A 1.5 t oil transformer stands over an oil pan in a substation. Two rails carry it across the pan. Design the rail; 400 are needed a year.

- The rail rests on two bearers, one at each side of the pan. Their tops are 50 mm wide and 1,305 mm apart inside.
- Floor plates and partitions leave 1,351 mm for its length.
- The transformer's skid is a channel 100 mm wide that lies along the rail, its underside 50 mm above the bearers.
- Two M12 bolts hold the skid, 300 mm to either side of the rail's middle. They screw into threaded sleeves, 24.6 mm across and 50 mm long, which are welded into the rail.
- When the unit is lifted at 2 g, each bolt position takes 1,500 x 9.81 x 2 / 4 = 7.4 kN.
- Oil may drip on it.

I choose box tube, 100 x 50 x 5 mm in S235, laid flat. It is as wide as the skid and fills the 50 mm between bearer and transformer. It needs only sawing, drilling and paint.

At 1,347 mm it has 2 mm of play at each end and still laps each bearer by 21 mm.

The load acts 363 mm from the middle of that lap, so the moment is 7.4 kN x 363 mm = 2.7 kNm. The weakest sections are at the bolts, where 25 mm holes pass through both walls. Without counting the sleeves, the section modulus there is 16,700 mm³ and the stress about 160 MPa, below the 235 MPa at which the steel yields.

The holes go through top and bottom so that each sleeve can be welded into both walls. A sleeve held by the thin top wall alone would bulge it upward when a jolt lifts the transformer against its bolts. The 0.4 mm of play lets the sleeves drop in before welding.

The part in OpenSCAD (millimetres):

```openscad
// Transformer rail.

$fn = 96;

THROUGH = 6000; // longer than any piece
BEARER_H = 100;
BEARER_FLANGE = 50;
POST_XS = [-470, 985];
POST_SHOWN = 60;
LAP = 20;
POST_W = POST_SHOWN + 2 * LAP;
PARTITION_T = 2;
ROOM_W = POST_XS[1] - POST_XS[0] - POST_W - 2 * PARTITION_T;
SKID_BOLT_XS = [-300, 300];
RAIL_WALL = 5;
RAIL_SLEEVE_HOLE = 25;

module rounded_rectangle(width, height, radius) {
    offset(r = radius)
        square([width - 2 * radius, height - 2 * radius], center = true);
}

// Along X, from y = 0 and z = 0.
module box_section(length, width, height, wall) {
    translate([0, width / 2, height / 2])
        rotate([90, 0, 90])
            linear_extrude(height = length, center = true)
                difference() {
                    rounded_rectangle(width, height, wall + 1);
                    rounded_rectangle(width - 2 * wall, height - 2 * wall, 1);
                }
}

difference() {
    box_section(ROOM_W - 4, BEARER_H, BEARER_FLANGE, RAIL_WALL);

    for (x = SKID_BOLT_XS)
        translate([x, BEARER_H / 2, 0])
            cylinder(h = THROUGH, d = RAIL_SLEEVE_HOLE, center = true);
}
```
